- Tips a stop lever over as a robot's turret nears half a turn, and is stopped by it 2 degrees past, either way.
- Datum: the turret's axis. The dog lies on a flat iron rim, free from radius 304 to 360 mm and 35 mm thick.
- The lever is 25 mm thick, from 1 mm below the rim's top face to 24 mm above it, and is to be struck at radius 412. It meets its buffer when it has tipped 35 degrees.
- Fixed stops begin at radius 436.
- Force: the drive can push with 9,700 N m, or 23.5 kN sideways at the lever, from both sides. The tipped lever bears 37 degrees off that line as it meets its buffer, and 53 degrees with the buffer crushed, so it also pushes the dog inward with up to 31 kN.
- It must not shift, as it also sets off the limit switches.
- Painted surroundings, some dust.
- One on each of 400 robots a year.

The blow comes sideways, 52 mm outside the rim, so the dog needs a strong root and a fixing that can't slip. I cut it from 25 mm S235 plate, the lever's own thickness. The nose is an 18 mm radius centred at 412, so it meets the lever alike from both sides and ends at 430, 6 mm short of the fixed stops.

The neck is 60 mm wide at its root. 23.5 kN x 52 mm gives 81 MPa there, and the inward push adds up to 21 MPa; S235 of this thickness yields at 225 MPa. The foot spreads to 164 mm along the rim.

Two M16 screws hold the dog down, and two 16 mm dowels, 116 mm apart, take the blow. The worse one carries 11.8 kN sideways, and 17 kN from the twist and up to 15.5 kN from the inward push along the radius: 34.6 kN in all, or 172 MPa in shear, which a hardened dowel bears. Both must bear together, so their holes are reamed on the mill to a position within 0.03 mm; a laser-cut hole would not hold that. Then it is tumbled, and painted with the dowel holes plugged.

The model, in build123d:

```python
"""Swivel dog. The origin lies on the rim's top face, 338 from the turret's axis; x points outward and z up."""

import math
from collections import namedtuple
from build123d import *

X, Y, Z = Vector(1, 0, 0), Vector(0, 1, 0), Vector(0, 0, 1)
CLEARANCE = {3: 3.4, 4: 4.5, 5: 5.5, 6: 6.6, 8: 9, 10: 11, 12: 13.5, 16: 17.5, 20: 22}
COUNTERBORE = {4: 8, 5: 10, 6: 11, 8: 15, 10: 18, 12: 20, 16: 26}
Eye = namedtuple("Eye", "u v r")  # a circle that an outline wraps round
Drilling = namedtuple("Drilling", "at out d depth tap tap_depth sink sink_depth ream", defaults=(0, 0, 0, 0, False))
Bolts = namedtuple("Bolts", "spots out size length grip")  # spots lie on the rim, which the screws pass through to nuts below; grip is the dog's thickness


def facing(at, out, turn=0):
    """The place of a piece whose z points along out."""
    across = Y if abs(out.X) > 0.9 else X
    return Plane(at, x_dir=across - out * across.dot(out), z_dir=out).location * Rot(0, 0, turn)


def oblong(u0, u1, v0, v1, radius=0):
    return [(u0, v0, radius), (u1, v0, radius), (u1, v1, radius), (u0, v1, radius)]


def cleared(spots, out, size, depth, sunk=0):
    return [Drilling(p, out, CLEARANCE[size], depth + 1, sink=COUNTERBORE[size] if sunk else 0, sink_depth=sunk) for p in spots]


def drilled(spots, out, d, depth, ream=False):
    return [Drilling(Vector(p), out, d, depth, ream=ream) for p in spots]


DOWEL_FIT = 0.03  # the dog's holes are reamed so much over their dowels
RIM = (277, 312)
DOG_AT, DOG_THICKNESS = Vector(338, 0, RIM[1]), 25
DOG_BOLTS = Bolts([DOG_AT + Y * y for y in (-25, 25)], Z, 16, 80, DOG_THICKNESS)
DOG_DOWELS, DOG_DOWEL = [DOG_AT + (-10, y, 0) for y in (-58, 58)], (16, 50)  # they take the blow, and the screws only hold the dog down
Sheet = namedtuple("Sheet", "thickness panel holes windows flanges drillings", defaults=((), (), (), ()))


def bend_radius(sheet):
    return sheet.thickness * (1.5 if sheet.thickness >= 3 else 1)


DOG_SHEET = Sheet(DOG_THICKNESS, [(-32, -82, 6), (13, -82, 10), (22, -30, 8), Eye(74, 0, 18), (22, 30, 8), (13, 82, 10), (-32, 82, 6)],
                  drillings=cleared([p - DOG_AT + Z * DOG_THICKNESS for p in DOG_BOLTS.spots], Z, DOG_BOLTS.size, DOG_THICKNESS)
                  + drilled([p - DOG_AT + Z * DOG_THICKNESS for p in DOG_DOWELS], Z, DOG_DOWEL[0] + DOWEL_FIT, DOG_THICKNESS + 2, ream=True))


def plane(axis, level):
    """Sketch planes: across x with (y, z), across y with (x, z), across z with (x, y)."""
    return {"x": Plane.YZ.offset(level), "y": Plane.XZ.offset(-level), "z": Plane.XY.offset(level)}[axis]


def outline(corners, inset=0.0):
    """A face through corners (u, v, radius) and round Eyes, listed anticlockwise."""
    points = [Vector(c[0], c[1]) for c in corners]
    radii = [(c.r if isinstance(c, Eye) else 0) - inset for c in corners]
    sides = []
    for k, a in enumerate(points):
        n = (k + 1) % len(points)
        run = points[n] - a
        way = run.normalized().rotate(Axis.Z, math.degrees(math.asin((radii[k] - radii[n]) / run.length)))
        sides.append((way, way.rotate(Axis.Z, -90)))
    turns = []
    for k, corner in enumerate(corners):
        (way0, out0), (way1, out1) = sides[k - 1], sides[k]
        if isinstance(corner, Eye):
            turns.append([points[k] + out * radii[k] for out in (out0, (way0 - way1).normalized(), out1)])
            continue
        mitre = (out0 + out1) / (1 + out0.dot(out1))
        if len(corner) < 3 or not corner[2]:
            turns.append([points[k] - mitre * inset])
            continue
        radius = math.copysign(corner[2], way0.cross(way1).Z)
        turns.append([points[k] - mitre * radius + out * (radius - inset) for out in (out0, mitre.normalized(), out1)])
    edges = []
    for turn, following in zip(turns, turns[1:] + turns[:1]):
        if len(turn) == 3:
            edges.append(Edge.make_three_point_arc(*turn))
        edges.append(Edge.make_line(turn[-1], following[0]))
    return Face(Wire(edges))


def spun(corners):
    """Corners (r, z, radius), anticlockwise, revolved about z."""
    with BuildPart() as body:
        revolve(Plane.XZ * outline(corners), Axis.Z)
    return body.part


def stepped(start, steps):
    """Corners (r, z) along diameters that each end at a z."""
    ends = [start] + [z for _, z in steps]
    return [(d / 2, z) for k, (d, _) in enumerate(steps) for z in ends[k:k + 2]]


def hole_tools(holes):
    tools = []
    for h in holes:
        steps = [(d, -z) for d, z in ((h.sink, h.sink_depth), (h.tap, h.tap_depth), (h.d, h.depth)) if d]
        point = h.d / 2 / math.tan(math.radians(59))
        tools.append(facing(h.at, h.out) * spun([(0, 0), *stepped(0, steps), (0, -h.depth - point)][::-1]))
    return tools


def blank_of(corners, holes=(), windows=()):
    with BuildSketch() as blank:
        add(outline(corners))
        for x, y, d in holes:
            with Locations((x, y)):
                Circle(d / 2, mode=Mode.SUBTRACT)
        for window in windows:
            add(outline(window), mode=Mode.SUBTRACT)
    return blank.sketch


sheet = DOG_SHEET

t, r = sheet.thickness, bend_radius(sheet)
with BuildPart() as piece:
    extrude(blank_of(sheet.panel, sheet.holes, sheet.windows), t, dir=Z)
    for flange in sheet.flanges:
        turn = Rot(0, 0, flange.angle)
        root = turn * (plane("x", flange.edge) * outline(oblong(flange.outline[0][1], flange.outline[-1][1], 0, t)))
        revolve(root, Axis((turn * Pos(flange.edge, 0, t + r)).position, (turn * Pos(0, -1, 0)).position), 90)
        upright = turn * Plane((flange.edge + r + t, 0, t + r), x_dir=Z, z_dir=-X).location
        extrude(upright * blank_of(flange.outline, flange.holes), t, dir=(turn * Pos(-1, 0, 0)).position)
    if sheet.drillings:
        add(hole_tools(sheet.drillings), mode=Mode.SUBTRACT)

result = piece.part
```
